A headlamp is drawn from inside against the flat steel front panel of an outdoor robot, and this part keeps rain and hose water out of the joint. The lamp's flange is 80 mm square with four M4 threads in a 68 mm square; its 63 mm lens barrel passes through a 64 mm hole in the panel on the same centre, and the screws come through the panel from outside. The joint sees sun, mud and -10 to 35 °C, and 300 are used a year.

Four screws on a stiff flange press evenly, so thin solid rubber seals here. Sponge would let the lamp tilt as the screws are tightened. EPDM stands sun, water and frost.

The sheet is 1 mm thick and is squeezed to about 0.8 mm. It covers the whole flange, 80 mm square with 5 mm corners, so the lamp is supported under its screws as well. The 64 mm opening matches the panel's hole, which leaves a sealing land of 8 mm at the narrowest place. Water can also creep along the screws. The rubber round the four 4.5 mm holes stops it between panel and flange, and the threads need sealant.

The blanks are cut from sheet by laser, which needs no die for 300 pieces.

CAD program (build123d, mm):

```python
"""Lamp gasket."""

from build123d import *

CLEAR = {3: 3.4, 4: 4.5, 5: 5.5, 6: 6.6, 8: 9, 10: 11, 12: 13.5}  # ISO 273 medium
LAMP_SCREWS = 68
LAMP_FLANGE = (80, 3)
LAMP_HOLE = 64
LAMP_GASKET_T = 1


def grid(width, height, x=0, y=0):
    """The four corners of a rectangle about (x, y)."""
    return [(x + a * width / 2, y + b * height / 2) for a in (-1, 1) for b in (-1, 1)]


def pierce(plane, thickness, diameter, places):
    """Round holes through a sheet whose outer face is the plane."""
    with BuildSketch(plane) as holes:
        with Locations(*places):
            Circle(diameter / 2)
    extrude(holes.sketch, amount=thickness + 0.5, both=True, mode=Mode.SUBTRACT)


with BuildPart() as part:
    with BuildSketch():
        RectangleRounded(LAMP_FLANGE[0], LAMP_FLANGE[0], 5)
        Circle(LAMP_HOLE / 2, mode=Mode.SUBTRACT)
    extrude(amount=LAMP_GASKET_T)
    pierce(Plane.XY, LAMP_GASKET_T, CLEAR[4], grid(LAMP_SCREWS, LAMP_SCREWS))

result = part.part
```
